- Holds the right side of a robot's round head, of about 30 g, and the circuit board inside it.
- Datum: the head's centre, on the seam between its two shells. x runs outward to the robot's right, y rearward, z up.
- The shells' ears clamp it at x = 41.5 with an M2 screw and leave 1 mm for it in the seam. Their rim has a 35.5 mm radius; inside that, room in the seam is 10 mm up and down.
- The board is screwed to its rear face at x = 27, z = 0, M2.
- The side wall's inner face is at x = 48, its top at z = 0.5. M2 screws at y = 7.5 and 24, z = −9.5. The deck's top is at z = −13.
- From x = 47 outward, a moving screw end passes at z = 4.2; loose joints can bring it lower.
- 20,000 a year.

The seam leaves 1 mm, so the bracket is 1 mm steel, stamped and bent once, then zinc plated.

Its plate lies in the seam. Inside the head only a tongue 7 mm wide reaches in to the board's screw. From x = 37 outward, just outside the shells' rim, the plate drops its full depth to stand on the deck.

At the side wall it turns rearward into a leg 27.5 mm long. Two screws 16.5 mm apart stop the head from nodding, even where the leg does not quite touch the deck. Behind the bend the leg is only 9 mm high, enough for its screws.

The top edge is at z = 3.5, which would leave only 0.7 mm under the moving screw end, and loose legs could use that up. So outboard of x = 44.5 the edge steps down to z = 0.5, level with the side wall. Holes are 2.4 mm, which lets head and wall find each other.

The part in CadQuery (millimetres):

```python
"""Right head bracket, drawn about the head's centre. Here x runs to the robot's left, so the part lies at negative x."""

import cadquery as cq

RIGHT = -1
ON_BASE = (True, True, False)
PLY = 3
M2_HOLE = 2.4
SIDE_X = 48  # inner face of a side plate
SIDE_TOP = 69.5
DECK_Z = 53  # underside
DECK_TOP = DECK_Z + PLY
STEEL_T = 1
BRACKET_R = 0.8
BRACKET_CORNER_R = 0.8
HEAD_BRACKET_LEG, HEAD_BRACKET_HOLES, HEAD_BRACKET_STEP, HEAD_BRACKET_LEG_H = 27.5, (7.5, 24), 3.5, 9  # along the side plate
HEAD_BRACKET_SHOULDER, TONGUE_W = 37, 7
HEAD_BRACKET_RELIEF = 44.5  # outboard of this step the top edge is level with the side plate, and the moving screw end passes over it
SIDE_SCREW_Z = 59.5  # of the head brackets
HEAD_Z = 69
EAR_SCREW_X = 41.5
BOARD_SCREW_X = 27

side = RIGHT

low = DECK_TOP - HEAD_Z
height = TONGUE_W / 2 - low
tip, inner = BOARD_SCREW_X - TONGUE_W / 2, SIDE_X - STEEL_T
outer_r = BRACKET_R + STEEL_T

# the bent strip
bracket = (
    cq.Workplane("XY", origin=(0, 0, low))
    .moveTo(side * tip, -STEEL_T / 2)
    .lineTo(side * (SIDE_X - outer_r), -STEEL_T / 2)
    .tangentArcPoint((side * SIDE_X, outer_r - STEEL_T / 2), relative=False)
    .lineTo(side * SIDE_X, HEAD_BRACKET_LEG)
    .lineTo(side * inner, HEAD_BRACKET_LEG)
    .lineTo(side * inner, STEEL_T / 2 + BRACKET_R)
    .tangentArcPoint((side * (inner - BRACKET_R), STEEL_T / 2), relative=False)
    .lineTo(side * tip, STEEL_T / 2)
    .close()
    .extrude(height)
)

# below the tongue, above the leg, and the relief at the top edge
bracket = (
    bracket
    .cut(
        cq.Workplane("XY", origin=(0, 0, -TONGUE_W / 2 - height))
        .box(2 * HEAD_BRACKET_SHOULDER, 2 * STEEL_T, height, centered=ON_BASE)
    )
    .cut(
        cq.Workplane("XY", origin=(0, HEAD_BRACKET_STEP, low + HEAD_BRACKET_LEG_H))
        .box(2 * SIDE_X, HEAD_BRACKET_LEG, height, centered=(True, False, False))
    )
    .cut(
        cq.Workplane("XY", origin=(side * SIDE_X, 0, SIDE_TOP - HEAD_Z))
        .box(2 * (SIDE_X - HEAD_BRACKET_RELIEF), 2 * HEAD_BRACKET_LEG, height, centered=ON_BASE)
    )
)

# corners of the tongue and of the leg
tongue_corners = bracket.edges("|Y").filter(lambda e: abs(e.Center().x) < inner - STEEL_T / 2).vals()
leg_corners = bracket.edges("|X").filter(lambda e: e.Center().y > STEEL_T + BRACKET_R).vals()
bracket = bracket.newObject(tongue_corners + leg_corners).fillet(BRACKET_CORNER_R)

# screw holes
face_holes = (
    cq.Workplane("XZ")
    .pushPoints([(side * x, 0) for x in (BOARD_SCREW_X, EAR_SCREW_X)])
    .circle(M2_HOLE / 2)
    .extrude(STEEL_T, both=True)
)
side_holes = (
    cq.Workplane("YZ")
    .pushPoints([(y, SIDE_SCREW_Z - HEAD_Z) for y in HEAD_BRACKET_HOLES])
    .circle(M2_HOLE / 2)
    .extrude(side * (SIDE_X + STEEL_T))
)

result = bracket.cut(face_holes).cut(side_holes)
```
